Design the front of a drawer in a one-unit rack box, 10,000 a year. It takes 24 SC duplex adapters (clear opening at least 26 by 9.5 mm, M2 screws 30.7 mm apart) and a 20 mm pull knob on an M4 screw at the middle, which may be pulled with 150 N. Heights are from the underside of the drawer's floor. It fastens under that floor at four 3.4 mm holes, 48 and 186 mm either side of the middle and 11 mm behind the plane of the rack ears, on which it shuts. Housing ledges 411 mm apart flank the floor and reach 1.2 mm below it. Captive M3 screws with 6.4 mm clinch shanks lock into the ears 232.7 mm either side at height 20.3; rack screws with 12 mm washers sit 15.9 mm above and below them. The rack unit is 44.45 mm high, centred on height 20.3, and 482.6 mm wide. Surfaces get 0.08 mm of paint.

Upright adapters at 15 mm pitch make two banks of twelve and leave 50 mm of solid plate for the knob. The knob's pull acts 12.5 mm above the foot of the ports. In 1.5 mm steel that strip alone would see 150 × 12.5 / 18.8 = 100 MPa, so I settle on 1.5 mm DC01.

The cut-outs are 26.3 by 9.8 mm, which leaves 26.14 by 9.64 after painting. The 1.6 mm screw holes suit thread-cutting M2 screws, so nothing has to be tapped or masked there.

The fixing flange is 408 mm wide, so it passes between the ledges with 1.5 mm to spare at each end, and 18 mm long. Reliefs of 4 mm free its ends for folding.

A tapered wing at each side reaches out over the ear to carry the locking screw. Its 72° flanks keep it clear of the rack screws' washers. A turret punches the plate, so the port pattern can change without a new die.

The part in FreeCAD (millimetres):

```python
"""Front plate. Origin: bottom middle of the rear face, 1.5 mm below the underside of the drawer's floor."""

import math

import FreeCAD as App
import Part
from FreeCAD import Vector

T = 1.2
COAT = 0.08  # powder on each face; the steel is drawn bare
CORNER_R = 2
M3 = 3
M4_CLEAR = 4.5
HEIGHT = 43
DEPTH = 250
MID_Z = HEIGHT / 2
RACK_HOLES_X = 465.1
FACE_Y = DEPTH + 1
FRONT_W, FRONT_H = 431, 43.6
T_FRONT = 1.5  # bears a hard pull on the knob
WING_W, WING_L, WING_ANGLE = 26, 24.5, 72  # over the ears, between the rack screws' washers
FOOT_W, FOOT_L, FOOT_RELIEF = 408, 18, 4  # flange under the floor
FOOT_STUD_Y, FOOT_STUD_XS = 240, (-186, -48, 48, 186)
PORT, PORT_SCREWS, PORT_HOLE = (9.8, 26.3), 30.7, 1.6  # SC duplex, 9.5 x 26 clear once coated; for clips or thread-cutting M2 screws
PORT_X0, PORT_PITCH, PORTS, PORT_Z = 30, 15, 12, 22.5  # a bank on each side of the knob
HANG = T_FRONT - T  # the plate hangs so far below the ledges, from whose underside MID_Z counts
LOCK_X = RACK_HOLES_X / 2
FERRULE_X = LOCK_X + 2 * COAT  # the coats of housing and ear move each thread outward
FERRULE_SHANK = 6.4
SIDES = (-1, 1)
PORT_XS = [s * (PORT_X0 + n * PORT_PITCH) for s in SIDES for n in range(PORTS)]
X, Y, Z = Vector(1, 0, 0), Vector(0, 1, 0), Vector(0, 0, 1)


def edges_along(shape, axis):
    return [e for e in shape.Edges if abs(e.tangentAt(e.FirstParameter).dot(axis)) > 0.999]


def hole(d, x, z):
    return Part.makeCylinder(d / 2, T_FRONT, Vector(x, 0, z), Y)


def wing():
    tip_w = WING_W - 2 * WING_L / math.tan(math.radians(WING_ANGLE))
    x, z = FRONT_W / 2, HANG + MID_Z
    outline = Part.makePolygon([
        Vector(x, 0, z - WING_W / 2),
        Vector(x, 0, z + WING_W / 2),
        Vector(x + WING_L, 0, z + tip_w / 2),
        Vector(x + WING_L, 0, z - tip_w / 2),
        Vector(x, 0, z - WING_W / 2),
    ])
    solid = Part.Face(outline).extrude(Y * T_FRONT)
    tip = [e for e in edges_along(solid, Y) if e.CenterOfMass.x > x + WING_L / 2]
    return solid.makeFillet(CORNER_R, tip)


plate = Part.makeBox(FRONT_W, T_FRONT, FRONT_H, Vector(-FRONT_W / 2, 0, 0))
plate = plate.makeFillet(CORNER_R, edges_along(plate, Y))
plate = plate.multiFuse([wing(), wing().mirror(Vector(0, 0, 0), X)]).removeSplitter()

relief_w = FOOT_W + 2 * FOOT_RELIEF
relief = Part.makeBox(relief_w, T_FRONT, FOOT_RELIEF, Vector(-relief_w / 2, 0, 0))
ports = [
    Part.makeBox(PORT[0], T_FRONT, PORT[1], Vector(x - PORT[0] / 2, 0, PORT_Z - PORT[1] / 2))
    for x in PORT_XS
]
ports += [hole(PORT_HOLE, x, PORT_Z + s * PORT_SCREWS / 2) for x in PORT_XS for s in SIDES]
locks = [hole(FERRULE_SHANK, s * FERRULE_X, HANG + MID_Z) for s in SIDES]
locks.append(hole(M4_CLEAR, 0, HANG + MID_Z))
plate = plate.cut(Part.makeCompound([relief] + ports + locks))


# Flange under the drawer floor, between the ledges
def at(y, z):
    return Vector(-FOOT_W / 2, y, z)


bend = at(-T_FRONT, 2 * T_FRONT)
bend_mid = Vector(0, 1, -1).normalize()
profile = Part.Wire([
    Part.makeLine(at(T_FRONT, FOOT_RELIEF), at(T_FRONT, 2 * T_FRONT)),
    Part.Arc(at(T_FRONT, 2 * T_FRONT), bend + bend_mid * (2 * T_FRONT), at(-T_FRONT, 0)).toShape(),
    Part.makeLine(at(-T_FRONT, 0), at(-FOOT_L, 0)),
    Part.makeLine(at(-FOOT_L, 0), at(-FOOT_L, T_FRONT)),
    Part.makeLine(at(-FOOT_L, T_FRONT), at(-T_FRONT, T_FRONT)),
    Part.Arc(at(-T_FRONT, T_FRONT), bend + bend_mid * T_FRONT, at(0, 2 * T_FRONT)).toShape(),
    Part.makeLine(at(0, 2 * T_FRONT), at(0, FOOT_RELIEF)),
    Part.makeLine(at(0, FOOT_RELIEF), at(T_FRONT, FOOT_RELIEF)),
])
flange = Part.Face(profile).extrude(X * FOOT_W)
corners = [e for e in edges_along(flange, Z) if e.CenterOfMass.y < -FOOT_L / 2]
flange = flange.makeFillet(CORNER_R, corners)
studs = [
    Part.makeCylinder(M3 / 2, T_FRONT, Vector(x, FOOT_STUD_Y - FACE_Y, 0))
    for x in FOOT_STUD_XS
]

result = plate.fuse(flange.cut(Part.makeCompound(studs))).removeSplitter()
Part.show(result)
```
